Each bay of a crawler's deck needs a white cover over its float block that also carries a corner of a removable sensor canopy, about 14 N. Take x from the vehicle's centre plane, y from the bay's middle toward the vehicle's end, z from the deck's underside. The cover spans x = 40 to 200. The deck is 253 mm long in y, with M4 threads at z = 10: at x = 70, 139 and 171 on the end face, and at 171 on the opposite face. The canopy's floor rests at z = 206. Its M3 thumb screw comes from below at (80, 96.5), and fixed screw heads of 5.7 mm hang down at (80, 110.5), (167, −106.5) and (181, −106.5). A stiffening batten takes 2.2 mm screws at x = 60, 120 and 180, z = 185. A hand must reach in from the inboard side. Sun, salt water; four a year.

For four covers a year a mould makes no sense, so this is one strip of 3 mm ASA, 160 mm wide, bent hot at two corners into an arch. ASA keeps its colour and toughness in the sun and needs no paint.

The legs fit over the 253 mm deck, which makes the arch 259 mm long outside, and it stands 206 mm high to meet the canopy's floor. The bends have a 15 mm outside radius. Both sides stay open: the inboard one lets a hand in to the thumb screw, and the outboard one can take a separate flat panel.

The legs have 4.5 mm holes for the deck's M4 screws, three at the end and one opposite, and 2.4 mm holes for the batten's. In the top, the thumb screw gets a 3.4 mm hole. The three fixed heads drop into 8 mm holes, so the canopy lies flat and lifts straight off.

The part in build123d (millimetres):

```python
"""Hood. Front right and rear left: a strip bent into an arch, open toward the slot. Its x is the vehicle's."""

from build123d import *

CLEAR = {3: 3.4, 4: 4.5, 5: 5.5, 6: 6.6}
HALF_W, HALF_L = 200, 300
RAIL = 20
FRAME_Z, POST_L, SLOT_X, SLOT_Y = 144, 182, 40, 41
HOOD_T, HOOD_R, HOOD_TOP = 3, 15, 552
END_Y = HALF_L - HOOD_T - RAIL / 2
MID_Y = SLOT_Y + HOOD_T + RAIL / 2
DECK_Z = FRAME_Z + RAIL + POST_L
BAY_Y = (END_Y + MID_Y) / 2
BRACKET_X = 155
BRACKET_EARS = 32
HOOD_SCREW_X = 70
PIN_Z = 531
PIN_XS = (60, 120, 180)
RAIL_THREADS = (HOOD_SCREW_X, BRACKET_X - BRACKET_EARS / 2, BRACKET_X + BRACKET_EARS / 2)
PANE_T = 3
RIB_X = 80
RIB_Y = 64
RIB_INSERTS = (16, 30)
HEAD_HOLE = 8


def facing(origin, normal):
    return Plane(origin, z_dir=normal).location


HOOD_H, HOOD_L, HOOD_W = HOOD_TOP - DECK_Z, HALF_L - SLOT_Y, HALF_W - SLOT_X
PASSAGE = 2.4
RIB_SCREWS = [*((RIB_X, HALF_L - PANE_T - at) for at in RIB_INSERTS), *((HALF_W - PANE_T - at, RIB_Y) for at in RIB_INSERTS)]
THUMB_SCREW = RIB_SCREWS[1]  # a hand reaches it through the slot; the other three hold the canopy's floor, and their heads lie in holes of the hood
HOOD_HOLES = [  # place, outward direction, diameter
    *(((x, way * HOOD_L / 2, RAIL / 2), (0, way, 0), CLEAR[4]) for way, xs in ((1, RAIL_THREADS), (-1, RAIL_THREADS[-1:])) for x in xs),
    *(((x, HOOD_L / 2, PIN_Z - DECK_Z), (0, 1, 0), PASSAGE) for x in PIN_XS),
    *(((x, y - BAY_Y, HOOD_H), (0, 0, 1), CLEAR[3] if (x, y) == THUMB_SCREW else HEAD_HOLE) for x, y in RIB_SCREWS)]


def arch(length, z0, z1, radius, plane):
    with BuildSketch(plane) as outline:
        with Locations((0, z0)):
            Rectangle(length, z1 - z0, align=(Align.CENTER, Align.MIN))
        fillet(outline.vertices().group_by(Axis.Y)[-1], radius)
    return outline.sketch


inboard = Plane.YZ.offset(SLOT_X)
with BuildPart() as hood:
    extrude(arch(HOOD_L, 0, HOOD_H, HOOD_R, inboard), HOOD_W)
    extrude(arch(HOOD_L - 2 * HOOD_T, 0, HOOD_H - HOOD_T, HOOD_R - HOOD_T, inboard), HOOD_W, mode=Mode.SUBTRACT)
    for at, out, d in HOOD_HOLES:
        with Locations(facing(at, out)):
            Hole(d / 2, HOOD_T)

result = hood.part
```
